- Lower end of a robot gripper's round body; it joins motor, camera and finger beam. 50 a year.
- Datum: body axis and the beam's top face, which lies against this part from below.
- Body sleeve: 85 bore, four radial M3 screws at 20°, 110°, 200° and 290°, 5 above the datum.
- Gear motor above, 42 mm: pilot 22 x 2, four M3 threads 8 deep on a 32 circle at 0°, 90° and so on. Its shaft passes down; screws M3 x 16.
- Beam: four M4 screws from below at ±12, ±28.
- Camera looking down at (34, 0), with an M12 x 1 barrel.
- Vision module above at radius 29.5, 155°: two M3 screws, 28 apart across the radius.
- A 3 kg carrier hangs with its middle 143 below the datum, and may be tipped level.

All the load passes from the beam's screws through this disc into the sleeve. With the carrier tipped level that is 29 N on 143 mm, or 4.2 N m: about 50 N across the 85 mm body, which is little for M3 screws. So the part can be light, and I turn it from 6061.

It is a plug 84.8 in diameter and 10 thick. The thickness puts the radial threads at mid-height, with over 3 mm of metal above and below them. It also gives the camera's fine thread ten turns, and lets the M3 x 16 screws reach 6 mm into the motor.

The bore is 22.04 right through. It centres the motor on its pilot and lets the shaft out.

The motor's screws come from below and are countersunk, because the beam covers that face and has to lie flat. The other threads along the axis go through, so they can be tapped in the same set-up.

The model, in CadQuery:

```python
"""Gripper floor. Its lower face, the brief's datum, lies at z = -96."""

import cadquery as cq

FIT = 0.04
TUBE_SEAT = 1  # the ends of a drawn tube are bored so much wider
GRIP_D = 92
GRIP_WALL = 4
GRIP_BOTTOM = -96
GRIP_FLOOR_T = 10
BEAM_SCREWS = (12, 28)
GRIP_MOTOR_PCD = 32
GRIP_PILOT = 22
CAMERA_D = 12
CAMERA_X = 34
VISION_SCREWS = 28
VISION_AT = (29.5, 155)
BOTH = (-1, 1)


def spread(count, start=0.0):
    return [start + 360 * k / count for k in range(count)]


PITCH = {3: 0.5}
CLEAR = {3: 3.4}
SUNK = 0.1  # countersunk heads lie so far under the face


def tapped(r, z, m, thread):
    """A thread of that length, drilled three pitches deeper."""
    d, depth = m - PITCH[m], thread + 3 * PITCH[m]
    return (
        cq.Workplane("XZ", origin=(0, 0, z))
        .polyline([
            (r + 0.5, 0),
            (r + 0.5, m / 2),
            (r - thread, m / 2),
            (r - thread, d / 2),
            (r - depth, d / 2),
            (r - depth - 0.3 * d, 0),
        ])
        .close()
        .revolve(360, (0, 0), (1, 0))
    )


def cross(half_x, half_y):
    return [(sx * half_x, sy * half_y) for sx in BOTH for sy in BOTH]


GRIP_BORE = GRIP_D - 2 * GRIP_WALL + TUBE_SEAT
SLEEVE_SCREW_AT, SLEEVE_SCREW_Z = spread(4, 20), GRIP_BOTTOM + GRIP_FLOOR_T / 2
PLUG_R = (GRIP_BORE - 0.2) / 2
GRIP_MOTOR_Z = GRIP_BOTTOM + GRIP_FLOOR_T

INNER = cq.selectors.RadiusNthSelector(0)
OUTER = cq.selectors.RadiusNthSelector(-1)

# Turned disc with its pilot bore
piece = (
    cq.Workplane("XY", origin=(0, 0, GRIP_BOTTOM))
    .circle(PLUG_R)
    .circle(GRIP_PILOT / 2 + FIT / 2)
    .extrude(GRIP_FLOOR_T)
    .faces("<Z").edges(OUTER).chamfer(0.3)
    .faces(">Z").edges(INNER).chamfer(0.3)
    .faces(">Z").edges(OUTER).chamfer(0.8)
)

# Sleeve screws, tapped into the rim
plug_hole = tapped(PLUG_R, SLEEVE_SCREW_Z, 3, 7)
for a in SLEEVE_SCREW_AT:
    piece = piece.cut(plug_hole.rotate((0, 0, 0), (0, 0, 1), a))

# Motor screws, countersunk for ISO 10642 from below
piece = (
    piece.faces("<Z").workplane(origin=(0, 0, GRIP_BOTTOM))
    .polarArray(GRIP_MOTOR_PCD / 2, 0, 360, 4)
    .cskHole(CLEAR[3], round(2.24 * 3 + 2 * SUNK, 2), 90)
)

# Threads through the floor: beam, camera and vision board
piece = (
    piece.faces(">Z").workplane(origin=(0, 0, GRIP_MOTOR_Z))
    .pushPoints(cross(*BEAM_SCREWS))
    .hole(4)
    .faces(">Z").workplane(origin=(0, 0, GRIP_MOTOR_Z))
    .pushPoints([(CAMERA_X, 0)])
    .hole(CAMERA_D)
    .faces(">Z").workplane(origin=(0, 0, GRIP_MOTOR_Z))
    .transformed(rotate=(0, 0, VISION_AT[1]))
    .pushPoints([(VISION_AT[0], s * VISION_SCREWS / 2) for s in BOTH])
    .hole(3)
)

result = piece
```
